Under the deck of a small robot two upright side plates run lengthwise. This part ties them together at the top and gives the side bodywork something to be screwed to.

- Side plates: 8 mm thick, their middles 94 mm to each side of the centre line. Each has a notch in its top edge, 12.4 mm wide and 12 mm deep, with an M4 thread in its floor.
- The deck lies flat on the plates' top edges, so nothing may stand above them there.
- The bodywork is held by a vertical M4 screw from above, 109 mm to each side of the centre line.
- Allow for a hand leaning on the bodywork with 200 N.
- Indoor use; four a year.

The notch suggests the section: a 12 mm square bar fills its depth and drops in with 0.4 mm to spare. Its top then lies level with the plates' edges, under the deck.

For the same reason the two screws into the side plates, 94 mm out, are countersunk. A cap head would hold the deck up.

The bar is 232 mm long, so it stands out 18 mm past each plate. That carries an M4 thread 109 mm out, with 7 mm of metal beyond its centre. A hand's 200 N acts 11 mm from the plate's face: 2,200 N mm on a 288 mm³ section, or 8 MPa.

Square 6061-T6 bar comes in this size. It only needs sawing, drilling and tapping, all from one side, and a tumble to take off the burrs.

CAD program (FreeCAD, mm):

```python
"""Cross bar."""

import FreeCAD as App
import Part
from FreeCAD import Vector

CLEARANCE = {3: 3.4, 4: 4.5, 5: 5.5, 6: 6.6, 8: 9.0}
SINK = 2.24                 # countersunk head, in diameters (ISO 10642)
DOWN = Vector(0, 0, -1)


def pair(x, y):
    return [(-x, y), (x, y)]


SIDE_X = 94
CROSS_BAR = 12
CROSS_HALF = 116
SHELL_BOLT_X = 109

part = Part.makeBox(2 * CROSS_HALF, CROSS_BAR, CROSS_BAR,
                    Vector(-CROSS_HALF, -CROSS_BAR / 2, -CROSS_BAR / 2))

# Countersunk M4 clearance holes
d = CLEARANCE[4]
sink = SINK * 4
for x, y in pair(SIDE_X, 0):
    at = Vector(x, y, CROSS_BAR / 2)
    part = part.cut(Part.makeCylinder(d / 2, CROSS_BAR, at, DOWN))
    part = part.cut(Part.makeCone(sink / 2, d / 2, (sink - d) / 2, at, DOWN))

# M4 threads, right through
for x, y in pair(SHELL_BOLT_X, 0):
    at = Vector(x, y, CROSS_BAR / 2)
    part = part.cut(Part.makeCylinder(4 / 2, CROSS_BAR, at, DOWN))

result = part.removeSplitter()
Part.show(result)
```
